A servo motor drives the reducer of a heavy turning table. This part joins the two and closes the reducer's grease chamber.

Datum: the reducer's rear face.
- Reducer: case 255 mm in diameter, its rear face open to the grease chamber over 222 mm; eight M6 threads, 16 mm deep, on a 240 mm circle.
- Motor: 180 mm square flange, 114.3 mm pilot 3.2 mm long, four M12 screws on a 200 mm circle. It weighs 27 kg and is 260 mm long.
- The motor's shaft is 65 mm long and must end 4 mm short of the datum, where the gear's teeth begin. The gear's hub on the shaft is 46 mm across.
- Grease is filled from below and vented above, through two M8 pipes that run back past the motor.
- Everything goes in from the rear, through a 300 mm round opening.
- The motor's torque peaks at 50 N m.
- 40 a year are needed.

The shaft fixes the length: 65 + 4 = 69 mm. Reducer and motor must be in line, so the part is round and turned from a ring of thick C45 tube, with both locating bores on one axis.

At the reducer a flange of 275 mm passes the 300 mm opening. Its rim reaches 4 mm over the 255 mm case and centres on it. Behind the flange the body is 224 mm across, which leaves the heads of the eight M6 screws free. The bore is 114.3 mm throughout: it takes the motor's pilot and clears the gear's hub.

The motor hangs from the joint with 27 × 9.81 × (0.069 + 0.13) = 53 N m, little for eight screws on 240 mm.

The wall is 55 mm thick, so the four M12 threads and two grease ways fit inside it. The grease ways lie 102 mm from the axis, above and below, 12 mm outside the motor's flange, so the pipes pass straight back. In front they open inside the reducer's 222 mm mouth.

There is no groove for an O-ring: both end faces are degreased and joined with anaerobic sealant, and so are the pipes' threads. At the reducer this leaves a sealing land of (240 − 6.6 − 222) / 2 = 5.7 mm inside the screw holes. The part is blackened.

The model, in CadQuery:

```python
"""Motor adapter."""

import math
import cadquery as cq

PITCH = {3: 0.5, 4: 0.7, 5: 0.8, 6: 1, 8: 1.25, 10: 1.5, 12: 1.75, 16: 2, 20: 2.5}
TAP_DRILL = {3: 2.5, 4: 3.3, 5: 4.2, 6: 5, 8: 6.8, 10: 8.5, 12: 10.2, 16: 14, 20: 17.5}
CLEARANCE = {3: 3.4, 4: 4.5, 5: 5.5, 6: 6.6, 8: 9, 10: 11, 12: 13.5, 16: 17.5, 20: 22, 24: 26}
LEAD_IN = 0.5

# AC servo motor 4.4 kW 400 V 28.4 Nm, 180 flange
SERVO_PILOT = 114.3
SERVO_CIRCLE = 200
SERVO_M = 12
SERVO_SHAFT_LENGTH = 65

# cycloidal reducer size 380N, 185:1, 3724 Nm
GEAR_SPIGOT = 255

INPUT_WEB = 4
PILOT_DEPTH = 4
GREASE_PLUG = 8
PORT_THREAD = 11
ADAPTER = 224
ADAPTER_FLANGE = (275, 16)
ADAPTER_CIRCLE = 240
ADAPTER_PORT_CIRCLE = 204
ADAPTER_LENGTH = SERVO_SHAFT_LENGTH + INPUT_WEB


def adapter_outline():
    (flange, thick), r, spigot, pilot, c, top = ADAPTER_FLANGE, ADAPTER / 2, GEAR_SPIGOT / 2, SERVO_PILOT / 2, LEAD_IN, ADAPTER_LENGTH
    return [(pilot, 0), (spigot, 0), (spigot, c - PILOT_DEPTH), (spigot + c, -PILOT_DEPTH), (flange / 2 - 1, -PILOT_DEPTH), (flange / 2, 1 - PILOT_DEPTH), (flange / 2, thick - 1), (flange / 2 - 1, thick),
            (r, thick), (r, top - 1), (r - 1, top), (pilot + c, top), (pilot, top - c)]


def tapped(m, depth):
    """The cutter of a blind thread, its mouth at the origin; the drill goes on past the thread."""
    r, core = m / 2, TAP_DRILL[m] / 2
    drill_depth = depth + 3 * PITCH[m]
    point = (0, -drill_depth - core * math.tan(math.radians(20)))
    return (
        cq.Workplane("XZ")
        .polyline([(0, 0), (r, 0), (r, -depth), (core, -depth), (core, -drill_depth), point])
        .close()
        .revolve(360, (0, 0), (0, 1))
    )


adapter = cq.Workplane("XZ").polyline(adapter_outline()).close().revolve(360, (0, 0), (0, 1))

# flange screws
adapter = (
    adapter.faces(">Z").workplane(origin=(0, 0, 0))
    .polarArray(ADAPTER_CIRCLE / 2, 22.5, 360, 8)
    .hole(CLEARANCE[6])
)

# grease ports: filled by the lower one, vented by the upper
adapter = (
    adapter.faces(">Z").workplane(origin=(0, 0, 0))
    .pushPoints([(0, ADAPTER_PORT_CIRCLE / 2), (0, -ADAPTER_PORT_CIRCLE / 2)])
    .cboreHole(TAP_DRILL[GREASE_PLUG], GREASE_PLUG, PORT_THREAD)
)

# motor screws
adapter = (
    adapter.faces(">Z").workplane(origin=(0, 0, 0))
    .polarArray(SERVO_CIRCLE / 2, 45, 360, 4)
    .eachpoint(tapped(SERVO_M, 25).val(), combine="cut")
)

result = adapter
```
